This panel closes the service opening behind a leaning display and lets out the warm air of a fanless computer and screen. It lies in a recess of the display's housing, which is printed in PA12. The recess is 321 x 111 mm, 2 mm deep, with corners of radius 6.5. Measured from the recess's centre, four M3 inserts stand at 152 mm to each side and 47 mm up and down. Behind it, 308 x 98 mm are clear, apart from the corners. It should give at least 15 cm² of opening, as high as is practical, and admit nothing thicker than 4 mm. Staff handle its edges. Thirty are made a year, in a shop whose deburring tumbler takes pieces up to 300 mm.

Flat, light and often handled: I use 2 mm aluminium 5052, laser-cut and powder coated, which lies flush in the recess. At 319.5 x 110 mm with 6 mm corners it has a gap of 0.75 mm at each end, and of 0.5 mm above and below, for the coat and the recess's tolerance.

Twelve slots of 60 x 3 mm give about 21 cm². They stand in three columns at 10 mm pitch, from the middle line upward, since warm air gathers at the top. All of them lie over the clear opening. Four lengthwise slots of 5 x 3.6 mm take the M3 screws with play for the inserts: a PA12 print may be 0.3% out, which is 0.9 mm over the 304 mm between the inserts. Round 3.6 mm holes would allow only 0.6 mm; the slots allow 2 mm. The recess may likewise be 1 mm short, which would take the whole gap at the ends of a 320 mm panel and leave none for the coat. At 319.5 mm, 0.5 mm in all is left for it.

The panel is too long for the tumbler. Its rim therefore gets a 0.3 mm chamfer on both faces on a router, and the vent slots get one on the outer face, where fingers meet them.

The model, in CadQuery:

```python
"""Back panel."""

import cadquery as cq


def grid(half_x, half_y, x=0, y=0):
    """The four corners of a rectangle."""
    return [(x + i * half_x, y + j * half_y) for j in (-1, 1) for i in (-1, 1)]


M3_WIDE = 3.6
SCREW_SLOT_L = 5  # lengthwise play, as the printed housing may be 0.3% out
EDGE_BREAK = 0.3  # chamfer on the panel's rim and vents, where a hand meets them
VENT_W = 3
PANEL_T = 2
PANEL_R = 6
BACK_W = 319.5  # leaves room for the coat in a recess 1 mm short
BACK_H = 110
BACK_SCREWS = grid(152, 47)
BACK_VENTS = [(x, 10 * k) for x in (-80, 0, 80) for k in range(4)]
VENT_L = 60


panel = (
    cq.Workplane("XY")
    .box(BACK_W, BACK_H, PANEL_T, centered=(True, True, False))
    .edges("|Z")
    .fillet(PANEL_R)
    .faces("<Z")
    .edges()
    .chamfer(EDGE_BREAK)
)

# The vents are chamfered on the outer face only, together with its rim
panel = (
    panel.faces(">Z")
    .workplane(origin=(0, 0, PANEL_T))
    .pushPoints(BACK_VENTS)
    .slot2D(VENT_L, VENT_W)
    .cutThruAll()
    .faces(">Z")
    .edges()
    .chamfer(EDGE_BREAK)
)

# The screw slots keep sharp edges
panel = (
    panel.faces(">Z")
    .workplane(origin=(0, 0, PANEL_T))
    .pushPoints(BACK_SCREWS)
    .slot2D(SCREW_SLOT_L, M3_WIDE)
    .cutThruAll()
)

result = panel
```
